To read the steering angle of a boat motor, a small gear must turn a magnet under a sensor. It runs on a 72-tooth steel gear of module 1.5, profile shift -0.4, at 63 mm between axes, and must turn once for every 60 degrees of that gear. Take the seat it stands on as z = 0. A fixed nylon pin, 5 mm across and 7.5 mm high, rises from the seat as its axle. The steel teeth span z = -4 to 8. The sensor board's underside is at z = 12.3 and also keeps the gear on its pin. The magnet is a disc 6 mm across and 2.5 mm high; it belongs as near the board as possible, centred, and must never slip. Friction is the only load. The sealed case holds some gear grease. One each, 4,000 yearly.

Once per 60 degrees against 72 teeth means 12 teeth. So few would be undercut at the root, so they have a profile shift of +0.4, which matches the wheel's -0.4 and keeps the 63 mm centres.

Acetal runs quietly on steel and on the nylon pin, and moulding forms teeth, bore and magnet seat together. The teeth are 8 mm high. Above them a hub 11 mm across rises to z = 11.7, which leaves 0.6 mm under the board.

The magnet presses into a 5.9 mm pocket, 2.5 mm deep, flush with the top. The pin's bore is 5.25 mm, chamfered at its mouth, and stops 1.2 mm below the magnet.

A solid blank would shrink unevenly and spoil the teeth. A ring cored 6 mm deep from below leaves walls of about 1.6 mm round the pin and 1.7 mm under the teeth.

CAD program (CadQuery, mm):

```python
"""Small sense gear."""

import math
import cadquery as cq

MODULE = 1.5
SHIFT = 0.4
BACKLASH = 0.12
SENSE_TEETH = (12, 13)
SENSE_FACE = 8
SENSE_HUB = (11, 11.7)
SENSE_PIN = (5, 7.5)
SENSE_MAGNET = (6, 2.5)


def slope(degrees):
    return math.tan(math.radians(degrees))


def polar(r, degrees):
    return r * math.cos(math.radians(degrees)), r * math.sin(math.radians(degrees))


def turned(*points):
    """A solid turned about Z from its (radius, z) profile."""
    return cq.Workplane("XZ").polyline(points).close().revolve(360, (0, 0), (0, 1))


def teeth(count, shift):
    """The outline of an involute gear with a tooth on +x."""
    pressure, pitch = math.radians(20), MODULE * count / 2
    base, tip, root = pitch * math.cos(pressure), pitch + MODULE * (1 + shift), pitch - MODULE * (1.25 - shift)
    involute = lambda angle: math.tan(angle) - angle
    at_base = (math.pi / 2 + 2 * shift * math.tan(pressure)) / count - BACKLASH / 2 / pitch + involute(pressure)
    start = max(base, root)
    radii = [start + (tip - start) * (k / 4) ** 1.5 for k in range(5)]
    flank = [(r, math.degrees(at_base - involute(math.acos(min(base / r, 1))))) for r in radii]
    foot = flank[0][1]

    outline = cq.Workplane("XY").moveTo(*polar(root, -foot))
    for k in range(count):
        middle = k * 360 / count
        up = [polar(r, middle - half) for r, half in flank]
        down = [polar(r, middle + half) for r, half in reversed(flank)]
        outline = (
            outline.lineTo(*up[0])
            .spline(up[1:], includeCurrent=True)
            .lineTo(*down[0])
            .spline(down[1:], includeCurrent=True)
            .lineTo(*polar(root, middle + foot))
        )
        if k < count - 1:
            outline = outline.lineTo(*polar(root, middle + 360 / count - foot))
    return outline.close()


def sense_hollow(count):
    """The cored ring between a sense gear's hub and its rim."""
    root = MODULE * (count / 2 - 1.25 + SHIFT)
    depth = SENSE_FACE - 2
    inner, outer = SENSE_PIN[0] / 2 + 1.7, root - 1.7
    draft = depth * slope(1)
    return turned((inner, 0), (outer, 0), (outer - draft, depth), (inner + draft, depth))


count = SENSE_TEETH[0]

(hub, top), (magnet_d, magnet_h) = SENSE_HUB, SENSE_MAGNET
hub_top = hub / 2 - (top - SENSE_FACE) * slope(1)
lead_in = SENSE_PIN[0] / 2 + 0.6

result = (
    teeth(count, SHIFT)
    .extrude(SENSE_FACE)
    .union(turned((0, SENSE_FACE), (hub / 2, SENSE_FACE), (hub_top, top), (0, top)))
    .cut(cq.Workplane("XY").circle((SENSE_PIN[0] + 0.25) / 2).extrude(SENSE_FACE))
    .cut(turned((0, 0), (lead_in, 0), (lead_in - 0.6, 0.6), (0, 0.6)))
    .cut(cq.Workplane("XY", origin=(0, 0, top)).circle((magnet_d - 0.1) / 2).extrude(-magnet_h))
    .cut(sense_hollow(count))
)
```
